Covers the ballasts of a UV-C robot, carries the lamp cage, and lifts off with both. Datum: centre of the roof's top, x forward, z up.

- The shelf inside measures 245.2 × 279.2 mm; its floor's underside is at z = −74. Its lips support the roof at z = −2. Its M4 threads, at z = −45: (−104, right), (104, left), (front, 58), (rear, −58).
- Cage: M4 screws from above, 68.5 mm out on each of four lines at 45° to x, and 30 mm to either side; a 23.2 mm collar enters at the centre.
- Hanging at z = −10: two 340 g ballasts, M4 at (±52, ±104); a terminal, M4 at (−94, ±22).
- Left wall: 22 mm stop button at x = −95, z = −37, struck with 200 N. The shelf backs the wall's foot there.
- Rear wall: M12 glands at y = 0, z = −27 and y = −106, z = −53; M4 earth stud at y = 45, z = −17.
- Cage load: 51 N m.
- UV-C from above; 20 yearly.

Roof and four walls fold from one laser-cut sheet of 2 mm 5052, so the roof has no seam but at its four corners. Powder coating covers it, except at the earth stud's seat.

It measures 250 × 284 × 74 mm outside, which leaves 0.4 mm between walls and shelf. The end walls lap the side walls with 0.5 mm gaps. Where the bends meet, each corner of the roof has a notch 5 mm square, which lets in UV-C and drips; the four must be welded shut before coating. The four side screws have 5 mm holes for M4, since holes in two folded parts seldom meet exactly.

The cage's moment can pull one pair of screws with 51 / 0.137 = 370 N. Eight 5.4 mm holes take pressed-in nuts, because 2 mm of aluminium is too thin for a good thread. Ballasts and terminal hang on six blind standoffs in 7.1 mm holes, which keep the roof closed.

The centre hole is 24 mm, 0.4 mm clear of the collar all round. How far the roof flexes under the cage has to be tested.

The part in build123d (millimetres):

```python
"""Hood. The centre of the roof's top is at (0, 0, 917). Cage, ballasts and stop button are all fixed to it, so that it comes off with no more than its two plugs pulled."""

import math
from build123d import *

UP = (Align.CENTER, Align.CENTER, Align.MIN)
CLINCH_HOLE = 5.4
STUD_HOLE = 4
WIDE_M4 = 5  # where the holes of two bent pieces have to meet
PANEL_HOLE = 22.3  # IEC 60947-5-1 push buttons
SHEET, BEND_R = 2, 2
MODULES = [45 + 90 * k for k in range(4)]
STEP_Z = 843
BOX_TOP = 917
HOOD_X, HOOD_Y, CORNER_GAP = 250, 284, 0.5
HOOD_SCREW_Z, HOOD_SIDE_SCREW_X, HOOD_END_SCREW_Y = 872, -104, 58
BALLAST_X = 52
BALLAST_SCREW_PITCH = 208
TERMINAL_X, TERMINAL_SCREW_PITCH = -94, 44
ROOF_STANDOFF_HOLE = 7.1
HOOD_EARTH_AT = (45, 900)
STOP_X, STOP_Z = -95, 880
GLAND_Z, STATUS_GLAND_AT, GLAND_HOLE = 890, (-106, 864), 12.5
PIPE_STRAP_AT = 68.5
PIPE_STRAP_HOLE = 30
COLLAR_HOLE = 24


def turned(point, angle):
    """A point turned about the upright axis."""
    return tuple(round(v, 3) for v in Vector(*point).rotate(Axis.Z, angle))[: len(point)]


def facing(point, normal, x_dir=None):
    return Plane(origin=point, x_dir=x_dir, z_dir=normal).location


BALLAST_SCREWS = [(a * BALLAST_X, s * BALLAST_SCREW_PITCH / 2) for a in (-1, 1) for s in (-1, 1)]
TERMINAL_SCREWS = [(TERMINAL_X, s * TERMINAL_SCREW_PITCH / 2) for s in (-1, 1)]
PIPE_STRAP_SCREWS = [turned((PIPE_STRAP_AT, s * PIPE_STRAP_HOLE), m) for m in MODULES for s in (-1, 1)]
HOOD_SCREWS = [Rot(0, 0, half) * facing(point, normal) for half in (0, 180) for point, normal in (((HOOD_SIDE_SCREW_X, -HOOD_Y / 2, HOOD_SCREW_Z), (0, -1, 0)), ((HOOD_X / 2, HOOD_END_SCREW_Y, HOOD_SCREW_Z), (1, 0, 0)))]


def on_rear(width, y, z):
    """On the rear wall of a box of that width: z out of it, y up."""
    return facing((-width / 2, y, z), (-1, 0, 0), (0, -1, 0))


GLANDS = [on_rear(HOOD_X, *spot) for spot in ((0, GLAND_Z), STATUS_GLAND_AT)]
STOP_AT = facing((STOP_X, HOOD_Y / 2, STOP_Z), (0, 1, 0), (-1, 0, 0))


def bent_section(plane, line, t=SHEET, r=BEND_R):
    """Section of a sheet whose middle follows the line, with bends of inside radius r."""
    points = [Vector(*p) for p in line]
    ways = [(b - a).normalized() for a, b in zip(points, points[1:])]
    left, right, corners = [], [], []
    for k, point in enumerate(points):
        a, b = ways[max(k - 1, 0)], ways[min(k, len(ways) - 1)]
        mitre = Vector(-a.Y - b.Y, a.X + b.X) * (t / 2 / (1 + a.dot(b)))
        left.append(point + mitre)
        right.append(point - mitre)
        if 0 < k < len(ways):
            corners += zip((left[-1], right[-1]), (r, r + t) if a.cross(b).Z > 0 else (r + t, r))
    with BuildSketch(plane) as section:
        with BuildLine():
            Polyline(*right, *left[::-1], close=True)
        make_face()
        for point, radius in corners:
            fillet(section.vertices().sort_by_distance(point)[0], radius)
    return section.sketch


def folded_pan(x, y, floor, rim, flange=0):
    """A floor and four walls folded from one sheet; the end walls lap the side walls, and may have a flange turned in."""
    way, bend = math.copysign(1, rim - floor), BEND_R + SHEET
    mid, a, b = floor + way * SHEET / 2, x / 2 - SHEET / 2, y / 2 - SHEET / 2
    lips = [(a + SHEET / 2 - flange, rim - way * SHEET / 2), (a, rim - way * SHEET / 2)] if flange else [(a, rim)]
    low, high = sorted((floor + way * (bend + SHEET), rim - way * (bend + SHEET) * bool(flange)))
    with BuildPart() as pan:
        extrude(bent_section(Plane.XZ, [*lips, (a, mid), (-a, mid), *[(-u, z) for u, z in lips[::-1]]]), amount=y / 2 - bend - SHEET / 2, both=True)
        extrude(bent_section(Plane.YZ, [(b, rim), (b, mid), (-b, mid), (-b, rim)]), amount=x / 2 - bend - SHEET / 2, both=True)
        with Locations((a, 0, low), (-a, 0, low)):
            Box(SHEET, y, high - low, align=UP)
        with Locations((0, b, low), (0, -b, low)):
            Box(x - 2 * (SHEET + CORNER_GAP), SHEET, high - low, align=UP)
    return pan.part


ROOF_STANDOFFS = BALLAST_SCREWS + TERMINAL_SCREWS

on_roof = lambda spots: [(x, y, BOX_TOP) for x, y in spots]
with BuildPart() as hood:
    add(folded_pan(HOOD_X, HOOD_Y, BOX_TOP, STEP_Z))
    for d, places in ((WIDE_M4, HOOD_SCREWS), (GLAND_HOLE, GLANDS), (STUD_HOLE, [on_rear(HOOD_X, *HOOD_EARTH_AT)]), (PANEL_HOLE, [STOP_AT]),
                      (COLLAR_HOLE, on_roof([(0, 0)])), (CLINCH_HOLE, on_roof(PIPE_STRAP_SCREWS)), (ROOF_STANDOFF_HOLE, on_roof(ROOF_STANDOFFS))):
        with Locations(*places):
            Hole(d / 2, SHEET)

result = hood.part
```
